A drone's cinema camera is set by hand between level and 35 degrees nose-up, about a cross axis 6.5 mm below the underside of its 3 mm mounting plate. Two small blocks under that plate, 80 a year, form the moving half of the hinge: the plate has 3.2 mm holes 4.5 mm ahead of and behind the axis for each, 40.75 mm from the centreline, and each block bears sideways on a fixed block with a 4.2 mm cross hole, whose face is 36 mm from the centreline. Hard manoeuvres put up to 30 N on each, most at full tilt, and another plate lies 11 mm below the axis, which the block must never touch.

Loads are small, but the cross hole must run parallel to the plate or the two hinge halves bind. So I mill the block from 6061-T6 square bar in three set-ups and anodise it black.

It is 9.5 mm thick, 15 mm long and 10.5 mm high, with a 4.2 mm hole for an M4 pivot screw. Two M3 threads enter from the plate side. At 9 mm pitch they pass the cross hole with about 1 mm of metal between; any closer and they would soon break into it. They are 5.8 mm deep, enough for an M3 x 8 through the 3 mm plate.

The free end reaches only 4 mm beyond the axis, leaving 1.9 mm round the hole, and its corners have a 4 mm radius. At 35 degrees the lowest point is 6 mm below the axis, 5 mm clear of the plate beneath.

CAD program (build123d, mm):

```python
"""Hinge block. Under the camera plate, but drawn upside down: the plate's underside is z = 0, and +z points away from the plate."""

from build123d import *

M4_CLEAR = 4.2
M3 = 3
M3_CORE = 2.5
DRILL_POINT = 0.3                   # length of a 118 degree point, in diameters
BLOCK, BLOCK_ROUND, BLOCK_HOLES = (9.5, 15), 4, 9
PLATE_LIFT = 6.5
BLOCK_THREAD, BLOCK_DRILL = 5.8, 7
SIDES = (1, -1)                                     # the two screws, either side of the axis along y
LOW = (Align.CENTER, Align.CENTER, Align.MIN)


def block_screws(blocks):
    return [(x, y + s * BLOCK_HOLES / 2) for x, y in blocks for s in SIDES]


axis = PLATE_LIFT

with BuildPart() as block:
    with BuildSketch(Plane.YZ) as side:
        Rectangle(BLOCK[1], axis + BLOCK_ROUND, align=(Align.CENTER, Align.MIN))
        fillet(side.vertices().group_by(Axis.Y)[-1], BLOCK_ROUND)
        with Locations((0, axis)):
            Circle(M4_CLEAR / 2, mode=Mode.SUBTRACT)
    extrude(amount=BLOCK[0] / 2, both=True)
    with Locations(*block_screws([(0, 0)])):
        Cylinder(M3 / 2, BLOCK_THREAD, align=LOW, mode=Mode.SUBTRACT)
        Cylinder(M3_CORE / 2, BLOCK_DRILL, align=LOW, mode=Mode.SUBTRACT)
        with Locations((0, 0, BLOCK_DRILL)):
            Cone(M3_CORE / 2, 0, DRILL_POINT * M3_CORE, align=LOW, mode=Mode.SUBTRACT)

result = block.part
```
